- Takes clean nitrogen, at up to 200 bar, from a filter to a hand valve on a tilting test body.
- Datum: the bottom of the filter's socket, with x pointing out of it; everything lies in one level plane.
- The valve's socket bottom is at x = 89.5, y = 23.6 mm. Its axis is turned 22° from x, toward +y.
- Both ends are twin-ferrule fittings for 6 mm tube, which goes 15 mm in. The first 20 mm at each end must be straight, so that the nuts slide back.
- Another 6 mm tube crosses underneath, 12 mm lower, centre to centre.
- Both units are screwed down before the nuts are tightened.
- Two a year.

The two socket axes meet 31 mm from the filter's end, so a single bend of 22° joins them. Keeping the tube level leaves 6 mm over the tube that crosses below.

A bend radius of 15 mm uses up only 3 mm of each leg. That leaves 28 mm straight at the filter and 60 mm at the valve, more than the 20 mm that the nuts need. The cut length is 94 mm.

The fittings fix the outside at 6 mm. With a 1 mm wall, 200 bar stresses the bore with 20 × (3² + 2²)/(3² − 2²) = 52 MPa, about a quarter of the yield of stainless 304. The steel also suits the ferrules and sheds no rust into gas that has already been filtered.

It is sawn from stock tube, deburred and bent on a hand bender.

CAD program (CadQuery, mm):

```python
"""Filter tube. Its end in the filter lies at the origin; the brief's x, out of the filter's socket, is turned 35 degrees here from x toward y."""

from math import cos, radians, sin, tan
import cadquery as cq

TUBE_D, TUBE_WALL, BEND_R = 6, 1, 15  # 20 mm or more stay straight at each fitting, so that its nut comes off
VESSEL_SOCKET = 32
FILTER_AT = (-299, 97)
FILTER_PORTS = (-96, 35)
PANEL_AZ = 147
LINE_R = 280
VALVE_T = -72
VALVE_SOCKET = 32


def polar(r, azimuth, t=0):
    """The point r out and t along the tangent at that azimuth."""
    a = radians(azimuth)
    return cq.Vector(r * cos(a) - t * sin(a), r * sin(a) + t * cos(a), 0)


def route(*points, start, end):
    """From one fitting's centre to the next, shortened to the sockets."""
    p = list(points)
    return [p[0] + (p[1] - p[0]).normalized() * start, *p[1:-1], p[-1] + (p[-2] - p[-1]).normalized() * end]


FILTER = cq.Vector(*FILTER_AT, 0)
FILTER_OUT = polar(1, FILTER_PORTS[1])
OUTLET = polar(-1, PANEL_AZ)
ROUTE = route(
    FILTER,
    FILTER + FILTER_OUT * ((LINE_R + FILTER.dot(OUTLET)) / -FILTER_OUT.dot(OUTLET)),
    polar(LINE_R, PANEL_AZ, VALVE_T),
    start=VESSEL_SOCKET,
    end=VALVE_SOCKET,
)

start, knee, end = [p - ROUTE[0] for p in ROUTE]
way_in, way_out = (knee - start).normalized(), (end - knee).normalized()
setback = BEND_R * tan(way_in.getAngle(way_out) / 2)  # from the knee to each end of the bend
bend_start, bend_end = knee - way_in * setback, knee + way_out * setback

path = (
    cq.Workplane("XY")
    .moveTo(start.x, start.y)
    .lineTo(bend_start.x, bend_start.y)
    .tangentArcPoint((bend_end.x, bend_end.y), relative=False)
    .lineTo(end.x, end.y)
)

result = (
    cq.Workplane(cq.Plane(origin=start.toTuple(), normal=way_in.toTuple()))
    .circle(TUBE_D / 2)
    .circle(TUBE_D / 2 - TUBE_WALL)
    .sweep(path)
)
```
